A ring coil of 100 turns, in wire 0.52 mm over its enamel, needs a carrier that insulates it and holds its two terminal pins (Ø0.8 × 5, knurled). It sits in a space 7.2 mm high between two steel pole plates, round claws that reach out to radius 13.0 and have rounded bends at their roots, in a can of Ø40.4 inside with a window 12.8 wide at the notch; the plate below is 1 mm thick, with a notch 12.2 wide from radius 17.1 outward, and Ø2.1 locating holes lie in both plates at radius 17.6, 120° from the notch. They go on through a second such notched plate, which lies under the lower one, and through the can's end, 0.8 thick, over the upper one. The winding reaches about 100 °C, the pins are briefly dipped in solder at 400 °C, and 3,000 carriers are used a year.

Every tenth of wall is lost to copper. Glass-filled PBT moulds thin and bears the heat, so hub and cheeks are about 0.8 mm, thickened slightly by draft.

The bore is Ø26.2 at its middle and opens both ways, clearing the claws by about 0.1; a 0.5 mm chamfer at each end clears their bends. Cheeks of Ø38.6 leave a room 5.3 mm high and 5.3 to 5.6 wide. Ten layers of ten turns need 5.2 mm each way.

The terminal block fills the plate's notch and ends flush with the cheek, out of the wire's way. Its two Ø0.7 holes, 2.5 deep, grip the knurled pins. A groove 0.8 wide and up to 0.55 deep takes the start wire in to the hub beneath the layers, where it would otherwise lie across the turns.

One tapered peg on each face, 1.6 mm long, sets the angle of the plates.

CAD program (FreeCAD, mm):

```python
"""Bobbin."""

import math

import FreeCAD as App
import Part
from FreeCAD import Vector

FIT = 0.05  # comes off a peg's radius at its root, which leaves 0.1 all round in the plates' holes
EDGE = 0.3  # radius between hub and cheeks
ROOM = 0.1  # comes off a peg's radius at its tip
HALF_H = 10
SHEET = 0.8
PLATE_T = 1
PEG_D = 2
PEG_H = 1.6
PEG_R = 17.6
PEG_ANGLE = 120
BOBBIN_BORE, BOBBIN_D, BOBBIN_WALL, BOBBIN_TAPER = 26.2, 38.6, 0.8, 0.15  # its cheeks end 0.9 short of the can, away from the heat where the can's rim is laser-welded
BOBBIN_MOUTH = 0.5  # clears the claws' bends
BLOCK_W, BLOCK_BACK, BLOCK_FRONT = 12, 17.2, 20.4  # it lies in the inner plate's notch, flush with the cheek and out of the wire's way
LEAD_Y, LEAD_W, LEAD_DEPTH = 4.1, 0.8, 0.55  # a groove in block and cheek takes the start wire to the hub, under the layers
TERMINAL_GRIP = 2.5
TERMINAL_HOLE_D = 0.7  # the pin's knurl cuts into it
TERMINALS = (-4.5, 2.9)  # across the block
BOBBIN_H, BLOCK_H = HALF_H - SHEET - 2 * PLATE_T, PLATE_T + BOBBIN_WALL


def polar(r, angle):
    return r * math.cos(math.radians(angle)), r * math.sin(math.radians(angle))


PEG_HOLES = [polar(PEG_R, side * PEG_ANGLE) for side in (1, -1)]
HUB_R, CHEEK = BOBBIN_BORE / 2 + BOBBIN_WALL + BOBBIN_TAPER / 2, BOBBIN_WALL + BOBBIN_TAPER
LEAD_Z = CHEEK - LEAD_DEPTH

draft = BOBBIN_H / 2 * math.tan(math.radians(1))
half = [(BOBBIN_BORE / 2 + draft, BOBBIN_MOUTH), (BOBBIN_BORE / 2 + draft + BOBBIN_MOUTH, 0), (BOBBIN_D / 2, 0), (BOBBIN_D / 2, BOBBIN_WALL), (HUB_R, CHEEK)]
profile = [(BOBBIN_BORE / 2, BOBBIN_H / 2), *half, *[(r, BOBBIN_H - z) for r, z in half[::-1]]]
points = [Vector(r, 0, z) for r, z in profile]
face = Part.Face(Part.makePolygon(points + points[:1]))
bobbin = face.revolve(Vector(0, 0, 0), Vector(0, 0, 1), 360)
hub_edges = [e for e in bobbin.Edges if isinstance(e.Curve, Part.Circle) and abs(e.Curve.Radius - HUB_R) < 1e-5]
bobbin = bobbin.makeFillet(EDGE, hub_edges)

# terminal block
block = Part.makeBox(BLOCK_FRONT - BLOCK_BACK, BLOCK_W, BLOCK_H, Vector(BLOCK_BACK, -BLOCK_W / 2, -PLATE_T))
bobbin = bobbin.fuse(block).removeSplitter()

# lead-in groove
groove_h = LEAD_DEPTH + 2 * EDGE
groove = Part.makeBox(BLOCK_FRONT, LEAD_W, groove_h, Vector(0, LEAD_Y - LEAD_W / 2, LEAD_Z))
groove = groove.cut(Part.makeCylinder(HUB_R, groove_h, Vector(0, 0, LEAD_Z)))
bobbin = bobbin.cut(groove)

for y in TERMINALS:
    hole = Part.makeCylinder(TERMINAL_HOLE_D / 2, TERMINAL_GRIP, Vector(BLOCK_FRONT, y, BLOCK_H / 2 - PLATE_T), Vector(-1, 0, 0))
    bobbin = bobbin.cut(hole)

# the lower peg keys the two plates below, the upper one the plate above and the can's end
x, y = PEG_HOLES[0]
lower_peg = Part.makeCone(PEG_D / 2 - ROOM, PEG_D / 2 - FIT, PEG_H, Vector(x, y, -PEG_H))
upper_peg = Part.makeCone(PEG_D / 2 - FIT, PEG_D / 2 - ROOM, PEG_H, Vector(x, y, BOBBIN_H))

result = bobbin.multiFuse([lower_peg, upper_peg]).removeSplitter()
Part.show(result)
```
